This is the body of a sterile, single-use 50 mL centrifuge tube, 10 million a year, read every 2.5 mL from 5 to 50 mL with its cap on. Measured down from the rim, which stops on the cap's ceiling 113 to 115 mm above the tip, the HDPE cap has a 29.25 mm land round the lip for 0.5 mm, a two-start round thread (31.2 mm major, 29.5 mm minor, 2.5 mm pitch) from 1 to 8.5 mm, a springy plug 27.6 mm across at 4 mm that needs 0.4 mm of squeeze, and a skirt ending at 11 mm; it must come free after 1.3 turns. The tube drops into 29.8 mm holes and 70° conical seats 15 mm deep, whose pockets support it at 12,000 x g with 45 mL in, and it sees -80 to 80 °C, 0.7 bar and 25 kGy of gamma, at 11 g or less.

Volume in a 29.8 mm hole decides the wall. I take 1.1 mm, with the barrel 29.3 mm under the thread and 27.7 mm at the cone. The 50 mL line then sits 0.6 mm below the skirt.

Radiation-stabilised medical polypropylene is translucent and moulds well this thin. The half degree of taper lets the tube leave a one-piece cavity and its core. Only the thread needs split inserts, and the gate sits on the 6.5 mm flat tip.

The bore is 27.2 mm at 4 mm below the rim, which gives the plug its 0.4 mm of squeeze. Above that it flares to 28.2 mm to lead the plug in. The lip is 29.25 mm at the rim, to fit the land. The thread starts 2 mm down, so the cap's thread, ending at 8.5 mm, lets go after 6.5 mm, or 1.3 turns.

Nineteen lines stand at heights calculated from the tapered inside. At 0.05 mm deep they strip from the solid cavity as the plastic shrinks, and are then printed white.

CAD program (FreeCAD, mm):

```python
"""Tube. Along z, with the tip at the origin and the graduation toward +x."""

import FreeCAD as App
import Part
from FreeCAD import Vector
from math import atan, pi, sin, tan

TUBE_LENGTH = 114
BARREL_D = 29.3  # under the thread
SHOULDER_D = 27.7  # where the cone begins: half a degree of draft
CONE_LENGTH = 15.5
TIP_D = 6.5
BLEND_R = 0.6  # tip and shoulder
WALL = 1.1
BORE_D = 27.2  # where the plug seals; the bore has half a degree of draft all the way down
FLARE, FLARE_DEPTH = 0.5, 4  # the mouth leads the plug in and leaves it free to bend
RIM_D = 29.25  # outside, at the top of the drafted lip
SEAL_Z = TUBE_LENGTH - FLARE_DEPTH
THREAD_D = 31.2
PITCH, STARTS = 2.5, 2
TURNS = 1.3  # from free to shut
LIP = 2  # plain neck between thread and rim
RUN_OUT = 0.6  # ramp at each end of the thread
LEAD = PITCH * STARTS
THREAD_TOP = TUBE_LENGTH - LIP
THREAD_FOOT = THREAD_TOP - TURNS * LEAD
NECK_FOOT, LIP_FOOT = THREAD_FOOT - RUN_OUT, THREAD_TOP + RUN_OUT
FIRST_ML, STEP_ML = 5, 2.5
NOMINAL_ML = 50  # the last line, just clear of the shut cap's skirt
TICK_WIDTH, TICK_R, TICK_DEPTH = 0.5, 0.15, 0.05  # the printed lines are engraved, so faintly that they strip from a one-piece cavity
LONG_ARC, SHORT_ARC = 60, 52  # degrees round the barrel; all lines end flush on one side
BARREL_SLOPE = (BARREL_D - SHOULDER_D) / 2 / (NECK_FOOT - CONE_LENGTH)
CONE_SLOPE = (SHOULDER_D - TIP_D) / 2 / CONE_LENGTH
KNEE_R, KNEE_Z = SHOULDER_D / 2 - WALL, CONE_LENGTH + WALL * tan(atan(CONE_SLOPE) / 2)
FLOOR_R = KNEE_R - (KNEE_Z - WALL) * CONE_SLOPE


def level(ml):
    """The height above the tip at which the tube holds so many mL."""
    in_cone = pi / 3 * (KNEE_Z - WALL) * (FLOOR_R**2 + FLOOR_R * KNEE_R + KNEE_R**2)
    slope = (BORE_D / 2 - KNEE_R) / (SEAL_Z - KNEE_Z)
    r = (KNEE_R**3 + 3 * slope * (1000 * ml - in_cone) / pi) ** (1 / 3)
    return KNEE_Z + (r - KNEE_R) / slope


outside = [(0, 0), (TIP_D / 2, 0), (SHOULDER_D / 2, CONE_LENGTH), (BARREL_D / 2, NECK_FOOT)]
neck = [(THREAD_D / 2, THREAD_FOOT), (THREAD_D / 2, THREAD_TOP), (BARREL_D / 2, LIP_FOOT), (RIM_D / 2, TUBE_LENGTH)]
inside = [(BORE_D / 2 + FLARE, TUBE_LENGTH), (BORE_D / 2, SEAL_Z), (KNEE_R, KNEE_Z), (FLOOR_R, WALL), (0, WALL)]
points = [Vector(x, 0, z) for x, z in outside + neck + inside]

section = []
end = points[0]
for before, corner, after in zip(points, points[1:], points[2:] + points[:1]):
    if corner.x > 0 and corner.z < NECK_FOOT - WALL:
        # Blend the corner with a tangent arc
        u = (before - corner).normalize()
        v = (after - corner).normalize()
        half = u.getAngle(v) / 2
        first = corner + u * (BLEND_R / tan(half))
        middle = corner + (u + v).normalize() * (BLEND_R / sin(half) - BLEND_R)
        last = corner + v * (BLEND_R / tan(half))
        section.append(Part.LineSegment(end, first).toShape())
        section.append(Part.Arc(first, middle, last).toShape())
        end = last
    else:
        section.append(Part.LineSegment(end, corner).toShape())
        end = corner
section.append(Part.LineSegment(end, points[0]).toShape())
tube = Part.Face(Part.Wire(section)).revolve(Vector(0, 0, 0), Vector(0, 0, 1), 360)

# Graduation
ticks = []
for i in range(round((NOMINAL_ML - FIRST_ML) / STEP_ML) + 1):
    z = level(FIRST_ML + i * STEP_ML)
    r = SHOULDER_D / 2 + (z - CONE_LENGTH) * BARREL_SLOPE
    arc = SHORT_ARC if i % 2 else LONG_ARC
    x = r - TICK_DEPTH + TICK_R
    low, high = z - TICK_WIDTH / 2 + TICK_R, z + TICK_WIDTH / 2 - TICK_R
    a, b = Vector(x + TICK_R, 0, low), Vector(x + TICK_R, 0, high)
    c, d = Vector(x - TICK_R, 0, high), Vector(x - TICK_R, 0, low)
    slot = Part.Wire([
        Part.LineSegment(a, b).toShape(),
        Part.Arc(b, Vector(x, 0, high + TICK_R), c).toShape(),
        Part.LineSegment(c, d).toShape(),
        Part.Arc(d, Vector(x, 0, low - TICK_R), a).toShape(),
    ])
    tick = Part.Face(slot).revolve(Vector(0, 0, 0), Vector(0, 0, 1), arc)
    ticks.append(tick.rotated(Vector(0, 0, 0), Vector(0, 0, 1), LONG_ARC / 2 - arc))

result = tube.cut(ticks)
Part.show(result)
```
